Owners lift a pool robot's filter by this cover, with up to 50 N of wet debris below it, and want to see through it when the filter is full. The basket's rim is 216 x 230 mm, from X -95 to 121, with its top at Z 220 (X forward from mid-wheelbase, Z up from the floor). Its mouth, 3 mm below that, is 211 mm wide and runs from X -85.1 to 111.5. Its two hooks at X 20 are 40 mm wide, with teeth that reach in to Y ±110.2 at Z 236.3; a handle 132 mm long and 18 mm high, with 10 mm beneath its bar, is screwed on at X 20, Y ±58, and the robot's lid passes over it above Z 262. Water shoots up the basket's front wall near X 110 and should circle along the mesh, air must escape when the robot is lowered into chlorinated water, and the volume is 30,000 a year.

Clear polycarbonate shows the debris and is tough enough to lift by. The cover is moulded between two plates, with a 2.5 mm wall.

A dome to Z 240 stiffens the flat rim and leaves the handle's top at Z 258, under the lid. Fingers need more than the 10 mm below the bar, so a well sinks 16 mm into the dome and makes it 26 mm. The handle stands in line with the hooks, so the lift goes straight to them. Two upstands, 40 mm wide and 2.5 mm thick, end 0.3 mm below the hooks' teeth.

Four vanes hang 30 mm into the basket at X 88, turned 45 degrees. They turn the rising water sideways along the mesh. A lip underneath centres the cover in the basket's mouth, and four 3 mm holes in the dome let out air while passing little water.

CAD program (build123d, mm):

```python
"""Basket cover."""

import math
from build123d import *

SIDES = (1, -1)  # left, right
SCREW_D = 4.2
RIM_Z = 214
THROAT_Z = 60
DECK_TOP = RIM_Z + 3
AIR_HOLE = 3
BASKET, BASKET_Y, BASKET_WALL = [(-88, DECK_TOP), (2, THROAT_Z), (108, THROAT_Z), (114, DECK_TOP)], 108, 2.5
BASKET_RIM = (BASKET[0][0] - 7, BASKET[3][0] + 7, BASKET_Y + 7, 14)
HOOK_X = 20
HOOK_Y = BASKET_Y + 4.6
HOOK_Z = 236
HOOK_W = 40
DOME_Z = DECK_TOP + 23
GRIP_LEG_Y = 58
SWIRL_VANES, SWIRL_ANGLE = [(88, y) for y in (-54, -18, 18, 54)], 45


def spot(axis, u, v, h):
    """The point (u, v) of a sketch that lies across the axis at h."""
    return Vector({"x": (h, u, v), "y": (u, h, v), "z": (u, v, h)}[axis])


def rounded(corners, radii):
    """A closed outline through the corners, each rounded by its radius."""
    ends, arcs = [], []
    for a, b, c, r in zip(corners[-1:] + corners[:-1], corners, corners[1:] + corners[:1], radii):
        u, v = (a - b).normalized(), (c - b).normalized()
        half = math.radians(u.get_angle(v)) / 2
        reach = r / math.tan(half) if r else 0
        ends.append((b + u * reach, b + v * reach))
        arcs.append([Edge.make_three_point_arc(ends[-1][0], b + (u + v).normalized() * (r / math.sin(half) - r), ends[-1][1])] if r else [])
    return Wire([e for arc, a, b in zip(arcs, ends, ends[1:] + ends[:1]) for e in (*arc, Edge.make_line(a[1], b[0]))])


def inset(points, by):
    """The polygon with each side moved inward; also +1 for each outside corner and -1 for each inside one."""
    p = [Vector(q[0], q[1]) for q in points]
    turn = math.copysign(1, sum(a.cross(b).Z for a, b in zip(p, p[1:] + p[:1])))
    normals = [Vector(0, 0, turn).cross((b - a).normalized()) for a, b in zip(p, p[1:] + p[:1])]
    pairs = list(zip(normals[-1:] + normals[:-1], normals))
    moved = [b + (m + n) * (by / (1 + m.dot(n))) for b, (m, n) in zip(p, pairs)]
    return [(b.X, b.Y) for b in moved], [math.copysign(1, m.cross(n).Z * turn) for m, n in pairs]


def prism(axis, points, start, end, radius=0, draft=0, less=0, true_at=None):
    """An outline (u, v) or (u, v, radius), made smaller by less, drawn along the axis. It narrows toward end by draft and has its size at true_at."""
    radii = [p[2] if len(p) > 2 else radius for p in points]
    radii = [max(r - less * way, 0.5) if r else 0 for r, way in zip(radii, inset(points, 0)[1])]
    slope = math.copysign(1, end - start) * math.tan(math.radians(draft))
    wires = [rounded([spot(axis, *p, h) for p in inset(points, less + slope * (h - (start if true_at is None else true_at)))[0]], radii) for h in (start, end)]
    return Solid.make_loft(wires, ruled=True) if draft else Solid.extrude(Face(wires[0]), spot(axis, 0, 0, end - start))


def oblong(x0, x1, half, radius):
    return [(x0, -half, radius), (x1, -half, radius), (x1, half, radius), (x0, half, radius)]


def box(x0, x1, y0, y1, z0, z1):
    return Solid.make_box(abs(x1 - x0), abs(y1 - y0), abs(z1 - z0), Plane((min(x0, x1), min(y0, y1), min(z0, z1))))


def peg(axis, u, v, start, end, d, draft=0):
    """A round boss, pin or hole, d across at start, that widens toward end by draft."""
    plane, length = Plane(spot(axis, u, v, start), z_dir=spot(axis, 0, 0, end - start)), abs(end - start)
    if not draft:
        return Solid.make_cylinder(d / 2, length, plane)
    return Solid.make_cone(d / 2, d / 2 + length * math.tan(math.radians(draft)), length, plane)


def screw_hole(axis, u, v, start, end, screw=SCREW_D):
    return peg(axis, u, v, start, end, screw + 0.6)


def pair(shape):
    return [shape, shape.mirror(Plane.XZ)]


def basket_dome(w):
    """The cover's raised middle, with a well for the fingers under the handle."""
    top = DECK_TOP + 3
    dome = prism("z", oblong(-72, 70, 78, 18), top - 3 * bool(w), DOME_Z - w, draft=20, less=w, true_at=top)
    return dome - prism("z", oblong(HOOK_X - 38, HOOK_X + 34, 46, 8), DOME_Z + 5, top + 4 - w, draft=4, less=-w, true_at=DOME_Z)


top = DECK_TOP + 3
with BuildPart() as cover:
    add(prism("z", oblong(*BASKET_RIM), top, top + 2.5))
    add(basket_dome(0))
    add(basket_dome(2.5), mode=Mode.SUBTRACT)
    # A lip finds the basket's mouth, and the basket's hooks catch over two upstands
    lip = oblong(BASKET[0][0] + 4.5, BASKET[3][0] - 3, BASKET_Y - BASKET_WALL - 0.4, 6)
    add(prism("z", lip, top + 1, top - 3) - prism("z", lip, top + 2, top - 4, less=2))
    add(pair(box(HOOK_X - HOOK_W / 2 - 1, HOOK_X + HOOK_W / 2 + 1, HOOK_Y - 0.4, 130, top - 1, top + 3)), mode=Mode.SUBTRACT)
    add(pair(prism("z", oblong(HOOK_X - HOOK_W / 2, HOOK_X + HOOK_W / 2, 1.25, 0), top + 2, HOOK_Z, draft=0.55).moved(Pos(0, HOOK_Y - 1.7, 0))))
    # Water shoots up the basket's front wall; slanted vanes turn it sideways, so that it circles along the mesh
    with Locations(*(Pos(x, y) * Rot(0, 0, SWIRL_ANGLE) for x, y in SWIRL_VANES)):
        add(prism("z", oblong(-22, 22, 1, 0), top + 1, top - 30, draft=0.7))
    # Four holes let out the air when it sinks
    add([peg("z", x, side * 60, DOME_Z - 5, DOME_Z + 1, AIR_HOLE) for x in (-54, 52) for side in SIDES], mode=Mode.SUBTRACT)
    add([screw_hole("z", HOOK_X, side * GRIP_LEG_Y, DOME_Z - 5, DOME_Z + 1) for side in SIDES], mode=Mode.SUBTRACT)

result = cover.part
```
